This rail carries the left side of a 3.5-inch disk in a hot-swap tray and slides along the bay's wall. Positions are from the tray's front face (back), centre plane (left) and mid-height (up).

The disk's side lies 51.3 left, with a 0.2 mm earth strip against the rail; the bay's wall is 54.2 left. Flat-head 6-32 x 3/16 screws with 100° heads enter the disk by 2.5 to 2.8 mm, at 74.5 and 176.1 back or 88.0 and 189.6 back, 6.45 below mid-height. The disk starts 57.6 back at the earliest; the backplane needs the space beyond 217.

At the front the rail joins a head whose rear face, with a 0.1 mm sheet on it, is 51.6 back. It has two 5 mm spigots, 1.2 long, for 2.9 mm screws at 44.5 left, 8 up and down, and a lug 3.6 wide at 37.5 left, 10.6 to 12.1 up, 2.9 long. Air must pass the joint. The strip's 5 mm finger reaches the bay's wall between 147 and 168 back, 4 below mid-height. Push or pull: 110 N. V-0; 200,000 a year.

Between disk and bay wall there are 2.9 mm. I take 2.3 for the blade, which leaves 0.2 to the wall and 0.2 beyond the strip. It is moulded in PC-ABS V0 and pulled across its thickness, so the blade's holes, window and pockets lie along the pull.

The countersinks leave the disk screws a 2 mm grip, so they enter by about 2.6 mm through the strip. All four holes are there, for both disk positions.

A corner foot turns inward behind the head. It is a channel, 5.2 mm from front to back, that hides the screw heads and ends 0.8 mm before the disk. Its web is cut away past the screws for air, and notched for the lug. Seats of 5.1 mm fit the spigots.

A window with a 1.2 mm deep ledge at its front end lets the earth finger out and gives its tip a place to slide. Two square pegs, 0.15 mm high, locate the strip without reaching the disk. The rear tip is tapered to find the bay.

The part in FreeCAD (millimetres):

```python
"""Left rail."""

import math

import FreeCAD as App
import Part
from FreeCAD import Vector

DRAFT, PLAY = 0.5, 0.2
CORNER_R = 0.8
WIDTH, HEIGHT, HEAD_DEPTH = 108, 26.1, 51.5
SIDE = WIDTH / 2
TOP = HEIGHT / 2
POST_X, LUG_WIDTH, LUG_END, LUG_Z = 37.5, 3.6, 54.4, (10.6, 12.1)
BOSS_X = 44.5
BOSS_Z = 8
SPIGOT_D = 5
SPIGOT_HIGH = 1.2
SPIGOT_PLAY = 0.1
EMI_T = 0.1
RAIL_END, LEFT_RAIL = 215, 2.3
INNER = LEFT_RAIL - SIDE
DISK_BASE = 0.25 - TOP  # the rails slide on the bay's floor, and the disk clears it
HOLE_FIRST, HOLE_PITCH, HOLE_SHIFT, HOLE_Z, HOLE_D = 74.5, 101.6, 13.5, DISK_BASE + 6.35, 3.8
DISK_HOLES = [(HOLE_FIRST + shift + k * HOLE_PITCH, HOLE_Z) for k in (0, 1) for shift in (0, HOLE_SHIFT)]
SINK_D, SINK_ANGLE, SINK_GRIP = 7.2, 100, 2  # flat-head screws 6-32 x 3/16 enter the disk by 2.6 to 2.8 mm
TIP_LENGTH, TIP_FALL, TIP_LEAD = 8, 1.5, 1
FOOT_FRONT, FOOT_BACK, FOOT_END, FOOT_R = HEAD_DEPTH + EMI_T, 56.8, 23.8, 1.5
WEB_BACK, WEB_END, WEB_Z, FLANGE_Z = 54.2, 40.8, (-10.4, 9), 11
AIR_SLOT_END, AIR_SLOT = 49, 5.2  # in the web, between the screws
LEFT_POCKETS = [(140, 160, 7, 11), (207, 211, -4, 9)]
POCKET_DEPTH = 0.8
LEFT_WINDOW = (149, 170, -8.5, 0.5)
WINDOW_R = 0.6
SQUARE, SQUARES = 4, [(HOLE_FIRST + HOLE_SHIFT / 2 + k * HOLE_PITCH, HOLE_Z) for k in (0, 1)]
PEG_HIGH = 0.15
LEDGE_X, LEDGE_END = -52.8, 145  # the finger's tip slides on this ledge outside the rail
FINGER_WIDTH, FINGER_Z = 5, sum(LEFT_WINDOW[2:]) / 2
SCREW_CLEAR = 3.4
SCREWS = [(-BOSS_X, z) for z in (-BOSS_Z, BOSS_Z)]

X, Y = Vector(1, 0, 0), Vector(0, 1, 0)


def polygon(points):
    """A flat face given by its corners."""
    return Part.Face(Part.makePolygon(points + points[:1]))


def drafted(outline, length):
    """A prism that stands on the rail's outer side and narrows along x; the outline runs from y to z."""
    base = [Vector(-SIDE, y, z) for y, z in outline]
    inset = length * math.tan(math.radians(DRAFT))
    solid = polygon(base).extrude(X * length)
    for i, corner in enumerate(base):
        edge = corner - base[i - 1]
        step = Vector(edge).normalize()
        out = step.cross(X)
        start = base[i - 1] - step
        wedge = polygon([start, start + X * length - out * inset, start + X * length + out, start + out])
        solid = solid.cut(wedge.extrude(edge + step * 2))
    return solid.Solids[0]


def block(x0, x1, y0, y1, z0, z1, r=0, axis=X):
    """A box given by its sides, with its edges along the axis rounded."""
    box = Part.makeBox(x1 - x0, y1 - y0, z1 - z0, Vector(x0, y0, z0))
    if not r:
        return box
    edges = [e for e in box.Edges if abs(e.tangentAt(e.FirstParameter).dot(axis)) > 0.5]
    return box.makeFillet(r, edges)


# blade and foot
half = [(HEAD_DEPTH - 1, TOP), (RAIL_END - TIP_LENGTH, TOP), (RAIL_END, TOP - TIP_FALL)]
blade = drafted([(y, -z) for y, z in half] + half[::-1], LEFT_RAIL)
foot = drafted(
    [(HEAD_DEPTH - 1, -TOP), (FOOT_BACK, -TOP), (FOOT_BACK, TOP), (HEAD_DEPTH - 1, TOP)],
    SIDE - FOOT_END,
)
foot = foot.makeFillet(
    FOOT_R,
    [e for e in foot.Edges if e.BoundBox.XMin > -FOOT_END - 1 and e.BoundBox.YMin > FOOT_FRONT],
)
left = blade.fuse(foot)
left = left.cut(block(-2 * SIDE, 2 * SIDE, FOOT_FRONT - 2, FOOT_FRONT, -HEIGHT, HEIGHT))

# the foot is a channel that hides the screw heads
depth = -FOOT_END - INNER
spread = depth * math.tan(math.radians(DRAFT))
back = FOOT_BACK + 1
corner_y, corner_z = WEB_BACK + CORNER_R, FLANGE_Z - CORNER_R
middle = polygon([
    Vector(INNER, WEB_BACK, -corner_z),
    Vector(-FOOT_END, WEB_BACK - spread, -corner_z),
    Vector(-FOOT_END, back, -corner_z),
    Vector(INNER, back, -corner_z),
]).extrude(Vector(0, 0, 2 * corner_z))
flanks = polygon([
    Vector(INNER, corner_y, -FLANGE_Z),
    Vector(-FOOT_END, corner_y, -FLANGE_Z - spread),
    Vector(-FOOT_END, corner_y, FLANGE_Z + spread),
    Vector(INNER, corner_y, FLANGE_Z),
]).extrude(Vector(0, back - corner_y, 0))
upper, lower = Vector(INNER, corner_y, corner_z), Vector(INNER, corner_y, -corner_z)
corners = [
    Part.makeCone(CORNER_R, CORNER_R + spread, depth, upper, X, 90),
    Part.makeCone(CORNER_R, CORNER_R + spread, depth, lower, X, 90).rotated(lower, X, 90),
]
left = left.cut(middle.multiFuse([flanks] + corners))

# the air way, the notch for the head's lug, the screw holes and the spigots' seats in the foot
web = (FOOT_FRONT, LUG_END + PLAY)
for opening in (
    block(-WEB_END, -(FOOT_END - 1), *web, *WEB_Z, CORNER_R, Y),
    block(-AIR_SLOT_END, -FOOT_END, *web, -AIR_SLOT / 2, AIR_SLOT / 2, 2 * CORNER_R, Y),
    block(-POST_X - LUG_WIDTH / 2 - PLAY, -POST_X + LUG_WIDTH / 2 + PLAY, *web, LUG_Z[0] - PLAY, TOP + 1),
):
    left = left.cut(opening)
for x, z in SCREWS:
    start = Vector(x, FOOT_FRONT, z)
    left = left.cut(Part.makeCylinder(SCREW_CLEAR / 2, LUG_END + PLAY - FOOT_FRONT, start, Y))
    left = left.cut(Part.makeCylinder((SPIGOT_D + SPIGOT_PLAY) / 2, SPIGOT_HIGH, start, Y))

# lead-in to the bay
lead = polygon([
    Vector(-SIDE, RAIL_END - TIP_LENGTH, -TOP),
    Vector(-SIDE + TIP_LEAD, RAIL_END, -TOP),
    Vector(-SIDE, RAIL_END, -TOP),
])
left = left.cut(lead.extrude(Vector(0, 0, HEIGHT)))

# countersunk holes for the disk's screws
sink_x = INNER - SINK_GRIP
sink_depth = (SINK_D - HOLE_D) / 2 / math.tan(math.radians(SINK_ANGLE / 2))
for y, z in DISK_HOLES:
    left = left.cut(Part.makeCylinder(SINK_D / 2, sink_x + SIDE, Vector(-SIDE, y, z), X))
    left = left.cut(Part.makeCone(SINK_D / 2, HOLE_D / 2, sink_depth, Vector(sink_x, y, z), X))
    left = left.cut(Part.makeCylinder(HOLE_D / 2, LEFT_RAIL, Vector(-SIDE, y, z), X))

# ledge for the earth finger
ledge = block(
    -SIDE,
    LEDGE_X,
    LEDGE_END,
    LEFT_WINDOW[0] + 1,
    FINGER_Z - FINGER_WIDTH / 2 - 2 * PLAY,
    FINGER_Z + FINGER_WIDTH / 2 + 2 * PLAY,
    WINDOW_R,
)
left = left.cut(ledge)

for pocket in LEFT_POCKETS:
    left = left.cut(block(INNER - POCKET_DEPTH, INNER, *pocket, WINDOW_R))
left = left.cut(block(-SIDE, INNER, *LEFT_WINDOW, WINDOW_R))

# pegs for the earth strip
peg = SQUARE - PLAY
for y, z in SQUARES:
    left = left.fuse(block(INNER, INNER + PEG_HIGH, y - peg / 2, y + peg / 2, z - peg / 2, z + peg / 2))

result = left.removeSplitter()
Part.show(result)
```
